- Job: lock a lift-out liquid tank down in a spraying drone. It snaps shut as the tank is lowered; one gloved thumb frees it while the other hand lifts.
- Datum: floor of the upright flute in the tank's front face, on its centre line. x runs forward, heights are above the ground.
- Flute: floor 56 mm wide.
- Tank lug: 26 mm wide, 8 mm proud of the floor, square top at height 464, with a 22 degree ramp below.
- Frame wall: x = 8.0 at its top edge (height 393), leaning to 9.2 at height 347. It has two M4 threads at 14 mm either side, height 366, and two 4.3 mm holes, 5 deep, at the same spacing, height 381.
- A cover stands from x = 7 up to height 425; above that there is room in front.
- Load: 264 N of upward pull on the lug.
- Wet with crop chemicals, in sun.
- 10,000 a year.

The catch must be strong upward yet easy to push forward, so it is a flat leaf with a window. The lug pulls in the plane of the leaf, and the thumb bends it across its thin side.

Acetal springs well and stands water; moulding forms leaf, window, pegs and screw seats in one shot. Sun makes plain acetal brittle, so it must be a black, UV-stabilised copolymer. Strong acids and chlorine cleaners attack even that, and must be rinsed off. The leaf is 50 mm wide and 2.5 mm thick, and stands 1 mm off the flute's floor. A 34 mm window leaves two 8 mm legs: 264 / (2 x 8 x 2.5) = 6.6 MPa.

To let go, the leaf moves 7 mm at the lug, 72 mm above its root. A plain strip would strain 3 x 2.5 x 7 / (2 x 72²) = 0.5%; beside the window it is more. The top flares forward 10 mm as a thumb tab, above the cover.

Two 4 mm pegs take the pull in shear, 132 / 12.6 = 10.5 MPa each, so the screws mainly clamp. The foot's ribs are cut to the lean of the wall.

The part in build123d (millimetres):

```python
"""Tank catch. x runs forward from its face toward the tank. Its window snaps over the tank's lug, which pulls in the plane of the leaf; a thumb on the flared tab pushes it clear."""

import math
from build123d import *

ADD, CUT, KEEP = Mode.ADD, Mode.SUBTRACT, Mode.INTERSECT
UP = (0, 0, 1)
DOWN = (0, 0, -1)
RIGHT = (1, 0, 0)
STANDING = (Align.CENTER, Align.CENTER, Align.MIN)
FRAME_LOW = 347
FRAME_TOP = 393
FRAME_LEAN = 1.2
END_Y = 114
MID_Y = 15
TANK_DEPTH = 190
FLUTE_DEPTH = 4
TANK_LUG_TOP = 464
TANK_CATCH_HALF = 25
TANK_CATCH_T = 2.5
TANK_CATCH_KNEE = 473
TANK_CATCH_TAB = 10
TANK_CATCH_WINDOW = (34, 28)
TANK_CATCH_GAP, TANK_CATCH_PLAY = 1, 0.7  # off the floor of the flute, and over the lug
TANK_CATCH_X = 14
TANK_CATCH_SCREW_Z = 366
TANK_CATCH_SEAT = 4
TANK_CATCH_PEG_Z = 381
TANK_CATCH_PEG = 4


def slope(angle):
    return math.tan(math.radians(angle))


def heading(place, way):
    return tuple((place * Pos(*way)).position - place.position)


def seat(point, way=UP):
    return Location(Plane(point, z_dir=way))


def rect(x0, x1, y0, y1):
    return [(x0, y0), (x1, y0), (x1, y1), (x0, y1)]


def inset(points, by):
    """An anticlockwise outline with its sides moved inward, all alike or each by its own amount."""
    by, moved = by if isinstance(by, list) else [by] * len(points), []
    for k, point in enumerate(points):
        p = Vector(point)
        a, b = (p - Vector(points[k - 1])).normalized(), (Vector(points[(k + 1) % len(points)]) - p).normalized()
        moved.append(tuple(p + (b * by[k - 1] - a * by[k]) / a.cross(b).Z)[:2])
    return moved


def outline(points, radii=0, by=0):
    """A sketch of an anticlockwise outline with round corners, moved inward by so much."""
    radii, corners = radii if isinstance(radii, list) else [radii] * len(points), [Vector(p) for p in (inset(points, by) if by else points)]
    edges, ends = [], []
    for k, (p, radius) in enumerate(zip(corners, radii)):
        a, b = (corners[k - 1] - p).normalized(), (corners[(k + 1) % len(corners)] - p).normalized()
        radius = radius and max(radius - by if b.cross(a).Z > 0 else radius + by, min(radius, 0.8))
        run = radius / slope(a.get_angle(b) / 2)
        ends.append((p + a * run, p + b * run))
        if radius:
            edges.append(Edge.make_tangent_arc(p + a * run, -a, p + b * run))
        edges.append(k)
    sides = [Edge.make_line(ends[e][1], ends[(e + 1) % len(ends)][0]) if isinstance(e, int) else e for e in edges]
    return Face(Wire(sides))


def prism(points, z0, z1, radii=0, on=Plane.XY, mode=ADD):
    extrude(on.offset(z0) * outline(points, radii), z1 - z0, dir=on.z_dir, mode=mode)


def drafted(points, levels, radii=0, on=Plane.XY, mode=ADD):
    """A wall through levels (height, inset)."""
    loft([on.offset(z) * outline(points, radii, by) for z, by in levels], ruled=True, mode=mode)


def turned(profile, at=Location(), radii=0, mode=ADD):
    revolve(at * (Plane.XZ * outline(profile, radii)), Axis(at.position, heading(at, UP)), mode=mode)


def boss(at, d, length, way=UP, draft=0, mode=ADD):
    with Locations(seat(at, way)):
        if draft:
            Cone(d / 2, d / 2 - length * slope(draft), length, align=STANDING, mode=mode)
        else:
            Cylinder(d / 2, length, align=STANDING, mode=mode)


def bore(at, d, depth, way=DOWN, draft=0):
    boss(at, d, depth, way, draft, CUT)


def bay_wall(z):
    """How far forward of the aircraft's middle the frame's leaning wall stands at height z."""
    return END_Y + FRAME_LEAN * (FRAME_TOP - z) / (FRAME_TOP - FRAME_LOW)


TANK_CATCH_Y, TANK_CATCH_LOW, TANK_CATCH_TOP = MID_Y + TANK_DEPTH / 2 - FLUTE_DEPTH + TANK_CATCH_GAP, TANK_CATCH_SCREW_Z - 10, TANK_CATCH_KNEE + TANK_CATCH_TAB

t, half, tab, (wide, high) = TANK_CATCH_T, TANK_CATCH_HALF, TANK_CATCH_TAB, TANK_CATCH_WINDOW
wall = lambda z: bay_wall(z) - TANK_CATCH_Y
heel, deep, bar = FRAME_TOP - 1, wall(FRAME_LOW), TANK_LUG_TOP + TANK_CATCH_PLAY
leaf = [(0, TANK_CATCH_LOW), (t, TANK_CATCH_LOW), (t, TANK_CATCH_KNEE - t * slope(22.5)), (tab + t * math.sqrt(2), TANK_CATCH_TOP), (tab, TANK_CATCH_TOP), (0, TANK_CATCH_KNEE)]
with BuildPart() as foot:  # ribs and bosses, cut to the lean of the frame's wall
    drafted(rect(2 - half, half - 2, heel - 1.8, heel), [(t - 1, 0), (deep, 0.1)], on=Plane.YZ)
    for y in (-TANK_CATCH_X, TANK_CATCH_X):
        drafted(rect(y - 0.9, y + 0.9, TANK_CATCH_SCREW_Z, heel - 1), [(t - 1, 0), (deep, 0.1)], on=Plane.YZ)
        boss((t - 1, y, TANK_CATCH_SCREW_Z), 13, deep - t + 1, RIGHT, 1)
    prism([(deep, FRAME_LOW), (deep + 1, FRAME_LOW), (deep + 1, FRAME_TOP), (wall(FRAME_TOP), FRAME_TOP)], -half, half, on=Plane.XZ, mode=CUT)
with BuildPart() as part:
    prism(leaf, -half, half, [0, 0, 3, 0.8, 0, 3 + t], Plane.XZ)
    drafted(rect(-half, half, TANK_CATCH_LOW, TANK_CATCH_TOP + 1), [(0, 0), (tab + 2 * t, 0.25)], 5, Plane.YZ, KEEP)
    drafted(rect(-wide / 2, wide / 2, bar - high, bar), [(0, 0), (t, -0.05)], 3, Plane.YZ, CUT)
    add(foot.part)
    fillet(part.edges(Select.NEW), 1)
    for y in (-TANK_CATCH_X, TANK_CATCH_X):
        r, tip = TANK_CATCH_PEG / 2, wall(TANK_CATCH_PEG_Z) + 3.5
        turned([(0, t), (r + 0.08, t), (r, tip - 0.6), (r - 0.6, tip), (0, tip)], seat((0, y, TANK_CATCH_PEG_Z), RIGHT))
        bore((0, y, TANK_CATCH_SCREW_Z), 8.6, TANK_CATCH_SEAT, RIGHT, 1)
        bore((TANK_CATCH_SEAT, y, TANK_CATCH_SCREW_Z), 4.5, deep, RIGHT, -1)

result = part.part
```
